This is the tread of a rowing machine's footrest: the surface under the shoe, which also guides an adjustable heel piece. Positions run from the heel end, on the centreline.

Below lies a flat steel platform, 110 mm wide, from 5 to 304 mm. It has 9.2 x 10.2 mm slots at 15 and 294 mm, 36.5 mm either side of centre, and the shell beneath is fixed through them from below, with its screw seats 15 mm under the platform's top. The shell's rim is 318 x 132 mm with 23 mm corners; match it.

The heel piece is a flexible strip, 80 mm wide and 4 mm thick, with pairs of 10.2 mm holes 44 mm apart. It must be held down near 212 mm and located at 290 mm, and shift by hand. A 38 mm strap passes down at 212 mm, 56 mm either side.

Each foot pushes with 600 N. Shoes are gritty and wet. 8,000 a year.

The steel below takes the 600 N everywhere but at the bridge, so the plate needs toughness more than stiffness. I mould it in polycarbonate: a 3 mm plate, 318 x 132 mm with 23 mm corners.

At 212 mm a bridge 90 mm long holds the heel strip down. Its tunnel is 82 mm wide and leaves 4.3 mm of height for the 4 mm strip. The tunnel is open through the tread, so the mould's core can form it from below without a slide. Twelve ribs across the bridge grip the sole. They also stiffen its 3.8 mm roof, which must carry the forefoot over the tunnel: 600 N spread over the 82 mm span bends it with 600 x 82 / 8 = 6150 N mm. That is about 15 MPa at the ribs' tops, where polycarbonate yields near 60 MPa, and the roof sags about 1 mm. It closes the 0.3 mm above the strip, but only while the foot pushes.

Two posts, 9.5 mm across and 6 mm high, stand 44 mm apart at 290 mm. The strip is bent up off them and pressed onto another pair of holes. They are cored from beneath to keep the walls even.

Slots of 38.8 x 4 mm let the strap through. Four bosses, 12 mm long, reach down through the platform's slots and take 4.2 mm tapping screws from the shell.

CAD program (FreeCAD, mm):

```python
"""Toe block."""

import math

import FreeCAD as App
import Part
from FreeCAD import Vector

DRAFT = 0.6
BOSS_D, BOSS_H, PILOT = 8.5, 12, 3.5  # for 4.2 tapping screws
STEP_L = 318
STEP_W = 132
PLATFORM_W = 110
TREAD_T = 3
STEP_SCREWS = [(x, y) for x in (15, 294) for y in (-36.5, 36.5)]
HEEL_W = 80
HEEL_POST_X = 290
HEEL_POST_Y = 22
STRAP_X = 212
STRAP_W = 38


def pegs(points, d, z0, z1, taper):
    h = z1 - z0
    r_end = d / 2 - h * math.tan(math.radians(taper))
    return Part.makeCompound(
        [Part.makeCone(d / 2, r_end, h, Vector(x, y, z0)) for x, y in points]
    )


def bosses(points, root, tip, pilot=PILOT):
    """A boss for a tapping screw."""
    return pegs(points, BOSS_D, tip, root, -DRAFT).cut(
        pegs(points, pilot, tip, root, DRAFT)
    )


def rounded_plate(length, width, height, radius, corner):
    """A plate with its upright edges rounded."""
    plate = Part.makeBox(length, width, height, corner)
    upright = [e for e in plate.Edges if abs(e.tangentAt(e.FirstParameter).z) > 0.9]
    return plate.makeFillet(radius, upright)


def outline(x, length, width, z, radius):
    """A rectangle centred on (x, 0), with rounded corners if radius > 0."""
    x0, x1 = x - length / 2, x + length / 2
    y0, y1 = -width / 2, width / 2
    if radius == 0:
        return Part.makePolygon(
            [
                Vector(x0, y0, z),
                Vector(x1, y0, z),
                Vector(x1, y1, z),
                Vector(x0, y1, z),
                Vector(x0, y0, z),
            ]
        )
    r = radius
    up = Vector(0, 0, 1)
    return Part.Wire(
        [
            Part.makeLine(Vector(x0 + r, y0, z), Vector(x1 - r, y0, z)),
            Part.makeCircle(r, Vector(x1 - r, y0 + r, z), up, 270, 360),
            Part.makeLine(Vector(x1, y0 + r, z), Vector(x1, y1 - r, z)),
            Part.makeCircle(r, Vector(x1 - r, y1 - r, z), up, 0, 90),
            Part.makeLine(Vector(x1 - r, y1, z), Vector(x0 + r, y1, z)),
            Part.makeCircle(r, Vector(x0 + r, y1 - r, z), up, 90, 180),
            Part.makeLine(Vector(x0, y1 - r, z), Vector(x0, y0 + r, z)),
            Part.makeCircle(r, Vector(x0 + r, y0 + r, z), up, 180, 270),
        ]
    )


def drafted_block(x, length, width, z, height, taper, radius=0):
    """A block centred on (x, 0) that narrows upwards on all sides."""
    inset = height * math.tan(math.radians(taper))
    top_radius = radius - inset if radius else 0
    bottom = outline(x, length, width, z, radius)
    top = outline(x, length - 2 * inset, width - 2 * inset, z + height, top_radius)
    return Part.makeLoft([bottom, top], True, True)


def tread_tunnel():
    return drafted_block(STRAP_X, 96, HEEL_W + 2, 0, TREAD_T + 4.3, 3)


tread = rounded_plate(STEP_L, STEP_W, TREAD_T, 23, Vector(0, -STEP_W / 2, 0))

heel_block = drafted_block(STRAP_X, 90, HEEL_W + 9, TREAD_T, 8.1, 3, radius=2)

ribs = Part.makeCompound(
    [
        drafted_block(
            STRAP_X + (i - 5.5) * 7.5, 3, HEEL_W + 6, TREAD_T + 8.1, 12 - 8.1, 3
        )
        for i in range(12)
    ]
)

strap_slots = Part.makeCompound(
    [
        rounded_plate(
            STRAP_W + 0.8,
            4,
            TREAD_T,
            1,
            Vector(STRAP_X - (STRAP_W + 0.8) / 2, y - 2, 0),
        )
        for y in (-(PLATFORM_W + 2) / 2, (PLATFORM_W + 2) / 2)
    ]
)

heel_posts = [(HEEL_POST_X, -HEEL_POST_Y), (HEEL_POST_X, HEEL_POST_Y)]

result = (
    tread.fuse(heel_block)
    .fuse(ribs)
    .cut(strap_slots)
    .cut(tread_tunnel())
    .fuse(pegs(heel_posts, 9.5, TREAD_T, TREAD_T + 6, 1))
    .cut(pegs(heel_posts, 4.5, 0, 6, 1))
    .fuse(bosses(STEP_SCREWS, 0, -BOSS_H))
    .removeSplitter()
)
Part.show(result)
```
